A nightstand's sliding door is a curtain of slats on canvas, pulled by a wooden stile. One piece behind the stile must grip the canvas and keep two guides in place. Sizes are from the centre of the stile's back, in mm.

- Stile: 42 wide, 16 thick, 253 high. It has pilot holes 13 deep at 85 above and below the centre, and a 4 mm through hole at the centre.
- Knob: on the stile's front, with a pilot hole 23 deep in line with the through hole.
- Canvas: 0.5 thick and 250 high, lying between stile and this piece.
- Guides: round shanks, 24.8 across, lie flush in the stile's back, centred 118.5 above and below. They must not fall out backward.
- The first slat hinges on the canvas at the stile's right edge.
- The hand's pull is 15 N.

It can be seen inside the red-brown cupboard. The yearly need is 200.

The pull should enter the canvas along its whole height, not at three screws, so this is a straight acacia strip as high as the canvas: 250 mm.

It is 32 wide. That covers the 24.8 mm shanks and ends 5 short of the stile's edge, so the canvas stays free to hinge at the first slat. It reaches 125 from the centre, beyond the middle of each shank, and shuts the guides in.

At 7 mm thick, it keeps 5.5 of wood under the countersunk heads. Three 4 mm holes are drilled in a jig. The outer two take 3.5 x 20 screws, which reach 12.5 into the stile and stay inside its 13 mm holes. The middle one takes a 3.5 x 45 screw through the stile and 21.5 into the knob, so one screw holds the knob and clamps the canvas. The strip is sawn, drilled, stained and lacquered.

The part in CadQuery (millimetres):

```python
"""Canvas batten. The origin is the strip's own centre, 4 mm behind the centre of the stile's back; +Y points away from the stile, and Z up."""

import cadquery as cq

SLAT_T = 7
CANVAS_H = 250
BATTEN_W = 32
HEAD_D = 7
CLEAR_D = 4
STILE_SCREWS = (-85, 85)

# Places (z, x) on the face at y = SLAT_T / 2
BATTEN_HOLES = [(z, 0) for z in (0, *STILE_SCREWS)]

batten = (
    cq.Workplane("XY")
    .box(BATTEN_W, SLAT_T, CANVAS_H)
    .copyWorkplane(cq.Workplane("ZX", origin=(0, SLAT_T / 2, 0)))
    .pushPoints(BATTEN_HOLES)
    .cskHole(CLEAR_D, HEAD_D, 90)
)

result = batten
```
